- Duct and motor mount of a small lift fan. One craft a year uses sixty.
- Datum: the fan's axis at the top face of a 4 mm deck; z up, air flows down.
- Rotor: 90 mm across, its middle at z = -5.5; 39,200 rpm, 60 N upward, 0.93 N m. Tip gap about 0.6 mm.
- Motor: above the rotor, 42 mm across up to z = 44.5, narrowing to a 32 mm base from z = 53, mounting face up at z = 56, with four M3 on a 25 mm circle round a 12 mm pilot.
- Deck: a 95.4 mm hole; four M3 from below at 51.5 mm radius, at 45 degrees to the rows.
- Nozzle: slips over the housing below the deck, held by two M3 at the same radius, at ±90 degrees.
- Batteries and controllers leave a radius of 60 mm free.
- Air must enter smoothly. Dry outdoor use.

The tip gap rules this part. If duct and motor mount were separate, their errors would add up inside 0.6 mm. I turn both from one piece of 6061-T6, cutting the 91.2 mm bore and the motor's pilot in one chucking, so they share an axis.

The duct wall is 1.9 mm. It reaches 13 mm below the deck's top, as a spigot that centres the housing in the deck and the nozzle on it. A 5 mm flange has the M3 threads.

Windows are then milled, leaving four struts 3 mm wide up to a 35 mm cap. They block little air and carry the thrust to the flange. The motor's screws go in from above, on spot faces.

A sharp rim would throw the air off the wall. The lip therefore has a 1.5 mm nose radius and an elliptical mouth, 5 mm wide and 10 mm deep, milled between the struts. An open intake would be a danger: the gap beside the motor is 24.6 mm wide and the blades turn 28.5 mm below the lip, within a finger's reach. Each housing therefore carries a wire guard. It is a piece of its own, which I ask of the fan's designer: a cone of 2 mm stainless wire that lies on the struts from lip to cap, with openings of 8 mm at most. Behind slots of that width ISO 13857 asks for 20 mm to the blades. The motor's 5 mm leads pass out between the wires.

Four M3 x 5 screws hold the guard by eyes at the lip's rim, where their heads reach a radius of 57 mm, inside the free 60 mm. The rim has threads for them midway between the struts, 4 mm deep, with 1 mm of lip left behind them. No fan may run without its guard, and the 60 N must still be measured with it on.

The part in FreeCAD (millimetres):

```python
"""Fan housing. Duct, inlet lip, four struts and the motor's cap in one piece, so that the motor's pilot and the bore share an axis. A wire guard over the intake is screwed to the lip's rim."""

import FreeCAD as App
import Part
from FreeCAD import Vector
from math import asin, cos, pi, radians, sin

M3_HOLE = 3.4
LEAD_IN = 0.5
ROTOR_D, TIP_GAP = 90, 0.6
DUCT_BORE = ROTOR_D + 2 * TIP_GAP
DUCT_D = 95
SPIGOT_Z = -13
FLANGE_D, FLANGE_T, MOUNT_R = 109, 5, 51.5
LIP_D, LIP_UNDER, LIP_Z = 104, 21, 29
LIP_NOSE, MOUTH_DEPTH = 1.5, 10  # a round nose and an elliptical bell mouth keep the air on the wall down to the blades' tips
CREST_R = LIP_D / 2 - LIP_NOSE
CAP_D, CAP_Z, STRUT_W, STRUT_TURN = 35, 70, 3, 45
STRUT_TOP = ((16, 61), (CREST_R, LIP_Z))  # (r, z), from the cap down to the lip
STRUT_UNDER = ((DUCT_BORE / 2, 22), (22, 46.5), (16.5, 54))  # from the bore up to the motor's seat
WINDOW_R, MOUTH_CORNER = 6, 5  # round corners beside the struts, where the bell mouth runs out
WINDOW_D = DUCT_BORE - 0.2  # keeps the cutter off the finished bore
MOUTH_SIDE = STRUT_W / 2 + 0.2  # and off the finished struts
MOUTH_FLARE = CREST_R - WINDOW_D / 2
GUARD_Z, GUARD_TAP_L = 24, 4  # the guard's threads in the lip's rim, which stop short of the bell mouth
MOTOR_Z, MOTOR_SCREW_Z, SPOT_FACE_D = 56, 60, 6
MOTOR_D = 42
MOTOR_PCD = 25
PILOT_D = 12
PILOT_L = 7
AXIS = Vector(0, 0, 1)


def on_circle(radius, count, start):
    return [(radius * cos(radians(start + 360 * k / count)), radius * sin(radians(start + 360 * k / count))) for k in range(count)]


MOUNTS, NOZZLE_MOUNTS, MOTOR_MOUNTS = on_circle(MOUNT_R, 4, STRUT_TURN), on_circle(MOUNT_R, 2, 90), on_circle(MOTOR_PCD / 2, 4, STRUT_TURN + 45)


def rz(r, z):
    return Vector(r, 0, z)


def around(shape):
    """Four copies, one between each two struts."""
    return [shape.rotated(Vector(0, 0, 0), AXIS, STRUT_TURN + 90 * k) for k in range(4)]


def window(inner=CAP_D / 2):
    """The opening between the two struts that lie along x and y."""
    base = Vector(0, 0, FLANGE_T)
    opening = Part.makeCylinder(WINDOW_D / 2, CAP_Z, base).cut(Part.makeCylinder(inner, CAP_Z, base))
    opening = opening.common(Part.makeBox(DUCT_BORE, DUCT_BORE, CAP_Z, Vector(STRUT_W / 2, STRUT_W / 2, FLANGE_T)))
    return opening.makeFillet(WINDOW_R, [e for e in opening.Edges if e.BoundBox.ZLength > CAP_Z / 2])


def bell_mouth():
    """What is taken off the lip between those two struts."""
    throat, low, inner, outer = WINDOW_D / 2, LIP_Z - MOUTH_DEPTH, MOTOR_D / 2, FLANGE_D / 2
    ellipse = Part.Ellipse(rz(CREST_R, low + MOUTH_DEPTH), rz(CREST_R - MOUTH_FLARE, low), rz(CREST_R, low))
    outline = Part.makePolygon([rz(CREST_R, LIP_Z), rz(outer, LIP_Z), rz(outer, MOTOR_Z), rz(inner, MOTOR_Z),
                                rz(inner, FLANGE_T), rz(throat, FLANGE_T), rz(throat, low)])
    profile = Part.Wire(outline.Edges + [ellipse.toShape(0, pi / 2)])
    mouth = Part.Face(profile).revolve(Vector(0, 0, 0), AXIS, 90)
    mouth = mouth.common(Part.makeBox(outer, outer, CAP_Z, Vector(MOUTH_SIDE, MOUTH_SIDE, 0)))
    sides = [f for f in mouth.Faces if isinstance(f.Surface, Part.Plane) and abs(f.Surface.Axis.z) < 0.5]
    corners = [e for f in sides for e in f.Edges
               if FLANGE_T + 1 < e.CenterOfMass.z < LIP_Z + 1 and max(e.CenterOfMass.x, e.CenterOfMass.y) > inner]
    return mouth.makeFillet(MOUTH_CORNER, corners)


# With its motor it bears 410 N a mm sideways at the blades. It whirls at 16,000 rpm, passed on the ground, and next far above full speed.
bore, wall, lip, flange, pilot = DUCT_BORE / 2, DUCT_D / 2, LIP_D / 2, FLANGE_D / 2, PILOT_D / 2
opening, mouth = window(), bell_mouth()

cap_r, cap_drop = STRUT_TOP[0][0], CAP_Z - STRUT_TOP[0][1]
crown = (cap_r ** 2 + cap_drop ** 2) / (2 * cap_drop)  # the cap's spherical radius
half = asin(cap_r / crown) / 2
cap = Part.Arc(rz(0, CAP_Z), rz(crown * sin(half), CAP_Z - crown + crown * cos(half)), rz(*STRUT_TOP[0]))
strut = Part.LineSegment(rz(*STRUT_TOP[0]), rz(*STRUT_TOP[1]))
nose = Part.Arc(rz(*STRUT_TOP[1]),
                rz(CREST_R + LIP_NOSE * sin(pi / 4), LIP_Z - LIP_NOSE + LIP_NOSE * cos(pi / 4)),
                rz(lip, LIP_Z - LIP_NOSE))
points = [(lip, LIP_Z - LIP_NOSE), (lip, LIP_UNDER), (wall, LIP_UNDER), (wall, FLANGE_T), (flange, FLANGE_T), (flange, 0), (wall, 0),
          (wall, SPIGOT_Z + LEAD_IN), (wall - LEAD_IN, SPIGOT_Z), (bore, SPIGOT_Z), *STRUT_UNDER, (STRUT_UNDER[-1][0], MOTOR_Z),
          (pilot + LEAD_IN, MOTOR_Z), (pilot, MOTOR_Z + LEAD_IN), (pilot, MOTOR_Z + PILOT_L), (0, MOTOR_Z + PILOT_L), (0, CAP_Z)]
outline = Part.makePolygon([rz(*p) for p in points])
profile = Part.Wire([cap.toShape(), strut.toShape(), nose.toShape()] + outline.Edges)
housing = Part.Face(profile).revolve(Vector(0, 0, 0), AXIS, 360)

housing = housing.cut(around(opening)).removeSplitter()
housing = housing.cut(around(mouth)).removeSplitter()

holes = []
for x, y in MOTOR_MOUNTS:
    holes.append(Part.makeCylinder(M3_HOLE / 2, CAP_Z - MOTOR_Z, Vector(x, y, MOTOR_Z)))
    holes.append(Part.makeCylinder(SPOT_FACE_D / 2, CAP_Z - MOTOR_SCREW_Z, Vector(x, y, MOTOR_SCREW_Z)))
for x, y in MOUNTS + NOZZLE_MOUNTS:
    holes.append(Part.makeCylinder(3 / 2, FLANGE_T, Vector(x, y, 0)))  # M3
for x, y in on_circle(lip - GUARD_TAP_L, 4, 0):  # for the wire guard, midway between the struts
    holes.append(Part.makeCylinder(3 / 2, 2 * GUARD_TAP_L, Vector(x, y, GUARD_Z), Vector(x, y, 0)))  # M3, half of it outside the rim
housing = housing.cut(holes).removeSplitter()

result = housing
Part.show(result)
```
